A motor and a sensor ride on the moving beam of a plate reader's stage. Their two cables, 3.9 and 2.9 mm thick, roll in a fixed upright trough beside the beam. A holder on the beam has to tie them down above the trough. Distances are from the midpoint of the holder's two screws, on the beam's top; "outward" is toward the trough.
- Two M3 screws, 12 mm apart along the travel, in an 8 mm thick beam whose edge is 15 mm outward.
- The tied cables' centre: 26 mm outward, 45 mm up.
- Trough: near wall's face 19.7 mm outward, top edge 31 mm up. The holder, with 259 mm of travel, runs past it and must not touch it.
- The motor's face is 15.5 mm behind the screws.
- The housing wall is 46 mm outward.
- At the front end of its travel the holder also passes the door's spring pocket, a fixed block from 3.25 mm inward to 11 mm outward and from 10.5 to 24 mm up. It must not touch that either.
- The cables' own stiffness is the only load.
- 200 a year.

The cables have to be held beyond the trough's near wall, but the screws are on this side of it. So the holder stands up beside the wall and reaches over it.

The upright, 12 x 5.5 mm, overhangs the beam's edge by 3 mm and passes the trough with 1.7 mm to spare, and the spring pocket on its other side with 1.5 mm. At the top a 4 mm thick arm reaches out to 30 mm. Its underside is 38 mm up, 7 mm above the trough's edge. The cables lie on the arm. A tie goes through one 2 x 4 mm slot and round the arm's free end, so no second slot is needed.

The foot is 23 x 22 mm and 4 mm thick. With the 3 mm high heads of its screws it passes 3.5 mm under the spring pocket. The upright stays 9.5 mm clear of the motor.

It is sintered from PA12 powder. At 200 a year that saves a mould, and the overhanging arm needs no supports. Nylon is tough enough for the light pull of the cables, and unlike a cut metal edge it doesn't chafe them.

The part in FreeCAD (millimetres):

```python
"""Cable post, in the reader's coordinates: the midpoint of its screws on the beam's top is at (-159, 17, 201), outward is -x and the travel runs along y."""

import FreeCAD as App
import Part
from FreeCAD import Vector

DECK_TOP = 180
RAIL_H = 13
BEAM_T = 8
BEAM_LOW = DECK_TOP + RAIL_H
BEAM_TOP = BEAM_LOW + BEAM_T
POST_BOLTS = [(-159, 11), (-159, 23)]
CABLE_X = -185
CABLE_Z = 246
CLEAR = {3: 3.4, 4: 4.5, 5: 5.5, 6: 6.6, 8: 8.4}


def slab(x0, x1, y0, y1, z0, z1, r=0):
    """A block between limits, its upright edges rounded by r."""
    block = Part.makeBox(x1 - x0, y1 - y0, z1 - z0, Vector(x0, y0, z0))
    if r:
        upright = [e for e in block.Edges if abs(e.Vertexes[0].Z - e.Vertexes[1].Z) > 1e-6]
        block = block.makeFillet(r, upright)
    return block


post = slab(-177, -154, 6, 28, BEAM_TOP, BEAM_TOP + 4, 2).multiFuse([
    slab(-177, -171.5, 11, 23, BEAM_TOP, CABLE_Z - 3),
    slab(CABLE_X - 4, -171.5, 11, 23, CABLE_Z - 7, CABLE_Z - 3),
]).removeSplitter()

for x, y in POST_BOLTS:
    post = post.cut(Part.makeCylinder(CLEAR[3] / 2, 4, Vector(x, y, BEAM_TOP)))
post = post.cut(slab(CABLE_X + 4, CABLE_X + 6, 15, 19, CABLE_Z - 7, CABLE_Z))

result = post.removeSplitter()
Part.show(result)
```
